As a gantry runs along a bed, this part draws the end of a cable chain along with it. Take as datum the midpoint of two M4 threads, 14 mm apart along the travel, in the underside of a tab on the gantry. The chain's end bracket rests 105 mm lower and 36 mm to the left, is 38 mm wide across the travel, and has two 4.5 mm holes 14 mm apart across the travel. The bed's edge lies 19 mm in front of the datum, between 57 and 63 mm below it, and must pass freely. A motor on the gantry lies along the travel, its axis 46.5 mm below the datum and 19 mm behind it; its near end, 48 mm in diameter, stands 17 mm to the right of the datum. Allow 20 N along the travel from chain and cables. The yearly need is 120.

The bed's edge passes at a height between tab and bracket, flush with the bracket's front side, so the part comes down behind the bracket. It is a C of 2 mm DC01 sheet: a top leg under the tab, an upright behind, and a foot under the chain's bracket. The upright stands 23 mm behind the datum, 4 mm clear of the 38 mm bracket. Its right edge passes the motor's end with 2 mm to spare.

The upright, 30 mm wide, slants sideways between its ends to make up the 36 mm offset, which saves a second bracket. With 20 N at the foot, 105 mm below the screws, its bending stress is 20 x 105 / (2 x 30² / 6) = 7 MPa. The same pull twists the flat top leg, and that is the greater stress: up to 3 x 20 x 105 / (30 x 2²) = 53 MPa in shear, where DC01 with a yield point of 140 MPa bears 140 / √3 = 81 MPa. Laser cutting gives the slanted blank and all four holes in one go. Two bends in the same direction finish the shape before powder coating.

CAD program (build123d, mm):

```python
"""Chain hanger. Hangs behind the bed from a tab on the gantry and draws the cable chain along.

x runs to the right along the travel, y to the back and z up; the brief's datum lies at (-21, 1217, 57).
"""

import math
from build123d import *

CLEAR = {2.5: 2.9, 3: 3.4, 4: 4.5, 5: 5.5, 6: 6.6, 8: 9}
SINK = 2.24  # ISO 10642 head, in thread diameters
SHEET = 2
SADDLE_TOP = 57
PARK_X = -124
TAB_Y = 1240
TONGUE_L = 24
TONGUE_HOLE = 7
X_CHAIN_R = 40
X_CHAIN_LOOP = -206
X_CHAIN_Y = 1217
X_CHAIN_TAIL = 13
TRAY_FLOOR = -128
HANGER_X = -21
UP = (0, 0, 1)
DOWN = (0, 0, -1)
RIGHT = (1, 0, 0)
FRONT = (0, -1, 0)
ADD = Mode.ADD
CUT = Mode.SUBTRACT


def length(span):
    return span[1] - span[0]


def polar(r, angle):
    return r * math.cos(math.radians(angle)), r * math.sin(math.radians(angle))


def level(spots, z):
    return [(x, y, z) for x, y in spots]


def outline(corners, plane=Plane.XY):
    """A sketch through corners (x, y) or (x, y, radius)."""
    with BuildSketch(plane) as sketch:
        Polygon(*[c[:2] for c in corners], align=None)
        for x, y, radius in (c for c in corners if len(c) > 2):
            fillet(sketch.vertices().sort_by_distance((x, y, 0))[0], radius)
    return sketch.sketch


def prism(corners, span, plane=Plane.XY, mode=ADD):
    extrude(outline(corners, plane.offset(span[0])), length(span), dir=plane.z_dir, mode=mode)


def turned(profile, points=((0, 0, 0),), way=UP, mode=ADD):
    """A profile (radius, height) revolved about an axis through each point."""
    solid = revolve(outline(profile, Plane.XZ), Axis.Z, mode=Mode.PRIVATE)
    add([Plane(p, z_dir=way).location * solid for p in points], mode=mode)


def drill(points, face, d, depth, mouth=0):
    """Holes into the face that looks along face; mouth is the diameter of a countersink or lead-in."""
    top = [(mouth / 2, 0), (d / 2, (d - mouth) / 2)] if mouth else [(d / 2, 0)]
    turned([(0, 0), *top, (d / 2, -depth), (0, -depth)], points, face, CUT)


def clear(points, face, m, depth, sunk=False):
    drill(points, face, CLEAR[m], depth, SINK * m if sunk else 0)


def edge(origin, out, inside=UP):
    """The edge of a sheet: its middle on the outer face, the way out of the sheet, and the side that the sheet's metal is on."""
    return Plane(origin, x_dir=out, z_dir=inside)


def fold(start, width, leg, t, angle=90):
    """A bend of inside radius t and a straight leg on an edge; returns the leg's far edge. A negative angle folds the other way."""
    if angle < 0:
        start, angle = edge(start.origin + start.z_dir * t, start.x_dir, -start.z_dir), -angle
    along = Vector(*polar(1, angle))
    arc = lambda r, part: Vector(0, 2 * t) + Vector(*polar(r, part * angle - 90))
    with BuildSketch(Plane(start.origin, x_dir=start.x_dir, z_dir=-start.y_dir)) as section:
        with BuildLine():
            for r in (t, 2 * t):
                ThreePointArc(arc(r, 0), arc(r, 0.5), arc(r, 1))
            Polyline(arc(t, 1), arc(t, 1) + along * leg, arc(2 * t, 1) + along * leg, arc(2 * t, 1))
            Line(arc(t, 0), arc(2 * t, 0))
        make_face()
    extrude(section.sketch, width / 2, both=True)
    tip, placed = arc(2 * t, 1) + along * leg, lambda v: start.x_dir * v.X + start.z_dir * v.Y
    return edge(start.origin + placed(tip), placed(along), placed(Vector(-along.Y, along.X)))


ACROSS = Plane((0, 0, 0), x_dir=RIGHT, z_dir=FRONT)  # sketches in x and z
HANGER_SCREWS = [(HANGER_X + s * 7, X_CHAIN_Y) for s in (-1, 1)]
X_TONGUE = [(X_CHAIN_LOOP + X_CHAIN_TAIL + TONGUE_L / 2 - PARK_X, X_CHAIN_Y + s * TONGUE_HOLE) for s in (-1, 1)]
X_TONGUE_Z = TRAY_FLOOR + 2 * X_CHAIN_R

wide, bend, foot_x, y = 30, 2 * SHEET, X_TONGUE[0][0], TAB_Y
top, low = SADDLE_TOP - bend, X_TONGUE_Z + SHEET
with BuildPart() as hanger:
    sides = [[(foot_x + s * wide / 2, low), (foot_x + s * wide / 2, low + 20), (HANGER_X + s * wide / 2, top - 20), (HANGER_X + s * wide / 2, top)] for s in (-1, 1)]
    prism(sides[1] + sides[0][::-1], (-y - SHEET, -y), ACROSS)
    fold(edge((HANGER_X, y + SHEET, top), UP, FRONT), wide, 32, SHEET)
    fold(edge((foot_x, y + SHEET, low), DOWN, FRONT), wide, 38, SHEET)
    clear(level(HANGER_SCREWS, SADDLE_TOP), UP, 4, SHEET)
    clear(level(X_TONGUE, X_TONGUE_Z), UP, 4, SHEET)

result = hanger.part
```
